A small hand remote for curtains has a stop key and two direction keys; this is its front shell. In mm: x from the middle, y back from the joint with the rear shell, z up from the lower end.

- Rear shell: same outline, 22 × 68 with half-round ends. Tabs enter 1.5 deep at z 11.5 to 16, out to x ±9.5. Two 1.7 mm screws at z 20.5 and 63.6 reach y −4.4.
- Circuit board: 17.4 wide, from y 0 to −0.8, z 17.6 to 65.7. Board and keys must stay in when the rear shell is off.
- Keys: 7.4 across at z 57; 6.7 at z 43.1 and 33.7. Flanges, 1.6 wider, rest behind the face at y −4.6.
- It hangs on a nail through a 2.4 mm hole at z 11.
- The stop key should be found by touch.
- 50,000 a year; survives drops indoors.

ABS takes drops and gives a good visible face. The shell is 6 mm deep with a 1.4 mm wall, so the inside of the face lies at y −4.6, where the key flanges rest.

Two bosses stop the board at y −0.8 and take the screws. Two pairs of ribs, at z 26 and 50, grip the board's edges with 0.3 mm of interference, to keep board and keys in when the back is off. Routed boards vary by about ±0.2 mm in width: with only 0.08 mm, one of 17.2 mm would lie 0.12 mm loose and fall out with the keys. With 0.3 mm it is still held by 0.1 mm. A board of 17.6 mm meets 0.5 mm, or 0.25 mm a side, so the ribs end in tips 0.4 mm thick that crush; they stand 0.4 mm out from the 1 mm ribs, which the board therefore doesn't reach.

The key holes have 0.2 mm of gap all round. Round the stop key the face falls 0.4 mm toward the centre, inside a 16.7 mm groove, so a thumb finds it in the dark.

The hanging hole sits in a dish about 12 mm across its rounded edge and 2.2 mm deep, backed by a thickened wall. A tube carries the hole through to the joint.

The model, in build123d:

```python
"""Remote front."""

from build123d import *

FRONT, REAR = -1, 1
SIDES = (1, -1)
PRESS = 0.3  # interference of the ribs on the board's edges, over its width; holds a board routed 0.2 narrow
TIP_T, TIP_L = 0.4, 0.4  # thickness and length of the ribs' tips, which crush against a wide board
PARTITION = 1
SMALL_PILOT_D = 1.35
GROOVE_W = 0.5
REMOTE_W, REMOTE_H = 22, 68
REMOTE_T, REMOTE_WALL = 12, 1.4
STOP_Z, STOP_D, RING_D, RING_DEPTH, RING_DISH = REMOTE_H - REMOTE_W / 2, 7.4, 16.7, 0.45, 0.4
KEYS_Z, KEY_D, KEY_GAP = (43.1, 33.7), 6.7, 0.2
DISH_Z, DISH_D, DISH_DEPTH, EYE_D = REMOTE_W / 2, 9.7, 2.2, 2.4
REMOTE_SCREWS = [(0, 20.5), (0, 63.6)]
REMOTE_BOARD_W = 17.4
REMOTE_BOARD_T = 0.8
BOARD_GRIPS = (26, 50)  # ribs that keep board and keys in the front when the back is off


def across(y, way):
    """The plane at y that faces the front or the rear, with z up; its x is the remote's when it faces the front."""
    return Plane((0, y, 0), x_dir=(-way, 0, 0), z_dir=(0, way, 0))


def rounds(plane, places, d, length, taper=0, mode=Mode.ADD):
    """Bosses, pegs or holes that start on the plane, in the open part; they narrow by taper."""
    with BuildSketch(plane) as circles:
        with Locations(*places):
            Circle(d / 2)
    extrude(circles.sketch, amount=length, taper=taper, mode=mode)


def turned(profile, axis=Axis.Y, mode=Mode.ADD):
    """Revolves (radius, place along the axis) corners about Y or Z, in the open part."""
    with BuildSketch(Plane.XY if axis == Axis.Y else Plane.XZ) as half:
        Polygon(*profile, align=None)
    revolve(half.sketch, axis, mode=mode)


def remote_outline(inset):
    with BuildSketch() as outline:
        with Locations((0, REMOTE_H / 2)):
            SlotOverall(REMOTE_H - 2 * inset, REMOTE_W - 2 * inset, rotation=90)
    return outline.sketch


def remote_half(way, inset=0):
    """One half of the remote as a solid."""
    with BuildPart() as half:
        extrude(across(0, way) * remote_outline(inset), amount=REMOTE_T / 2 - inset, dir=(0, way, 0), taper=1)
        fillet(half.faces().sort_by(Axis.Y)[-1 if way == REAR else 0].edges(), 2 - inset)
    return half.part


def remote_dish():
    """The dish round the hanging hole."""
    radius = (DISH_D**2 / 4 + DISH_DEPTH**2) / (2 * DISH_DEPTH)
    with BuildPart() as dish:
        with Locations((0, -REMOTE_T / 2 + DISH_DEPTH - radius, DISH_Z)):
            Sphere(radius)
    return dish.part


face, inner = -REMOTE_T / 2, REMOTE_WALL - REMOTE_T / 2
board = across(-REMOTE_BOARD_T, FRONT)
with BuildPart() as shell:
    add(remote_half(FRONT))
    add(remote_half(FRONT, REMOTE_WALL), mode=Mode.SUBTRACT)
    # Bosses and the back of the dish
    rounds(board, REMOTE_SCREWS, 3.6, -inner - REMOTE_BOARD_T + 0.5, -1)
    rounds(across(0, FRONT), [(0, DISH_Z)], EYE_D + 2.6, -inner, -1)
    rounds(across(inner - 0.3, REAR), [(0, DISH_Z)], DISH_D + 2.6, DISH_DEPTH + 0.2, 45)
    grip, wall = (REMOTE_BOARD_W - PRESS) / 2, REMOTE_W / 2 - REMOTE_WALL / 2
    for z in BOARD_GRIPS:
        for end, t in ((grip + TIP_L, PARTITION), (grip, TIP_T)):  # the rib, then its thin tip
            with BuildSketch(Plane.XY.offset(z)):
                for s in SIDES:
                    corners = (end + 0.3, 0), (end, -0.3), (end, -REMOTE_BOARD_T), (grip - 0.6, -REMOTE_BOARD_T), (grip - 0.65, inner - 0.3), (wall - 0.6, inner - 0.3), (wall, -2), (wall, 0)
                    Polygon(*[(s * x, y) for x, y in corners][::s], align=None)
            extrude(amount=t / 2, both=True)
    rounds(board, REMOTE_SCREWS, SMALL_PILOT_D, 4.2, mode=Mode.SUBTRACT)
    add(remote_dish(), mode=Mode.SUBTRACT)
    fillet(shell.faces().sort_by(Axis.Y)[0].inner_wires()[0].edges(), 2.5)
    with BuildPart(mode=Mode.PRIVATE) as ring:  # the ring falls toward the stop key
        turned([(0, face), (RING_D / 2 - 1.5, face), (STOP_D / 2, face + RING_DISH), (0, face + RING_DISH)])
    add(ring.part.moved(Pos(0, 0, STOP_Z)), mode=Mode.SUBTRACT)
    rounds(across(0, FRONT), [(0, DISH_Z)], EYE_D, REMOTE_T, mode=Mode.SUBTRACT)
    with BuildSketch(across(face, REAR)):
        for z, d in ((STOP_Z, STOP_D), *((z, KEY_D) for z in KEYS_Z)):
            with Locations((0, z)):
                Circle(d / 2 + KEY_GAP)
    extrude(amount=REMOTE_WALL, mode=Mode.SUBTRACT)
    with BuildSketch(across(face, REAR)):
        with Locations((0, STOP_Z)):
            Circle((RING_D + GROOVE_W) / 2)
            Circle((RING_D - GROOVE_W) / 2, mode=Mode.SUBTRACT)
    extrude(amount=RING_DEPTH, mode=Mode.SUBTRACT)

result = shell.part
```
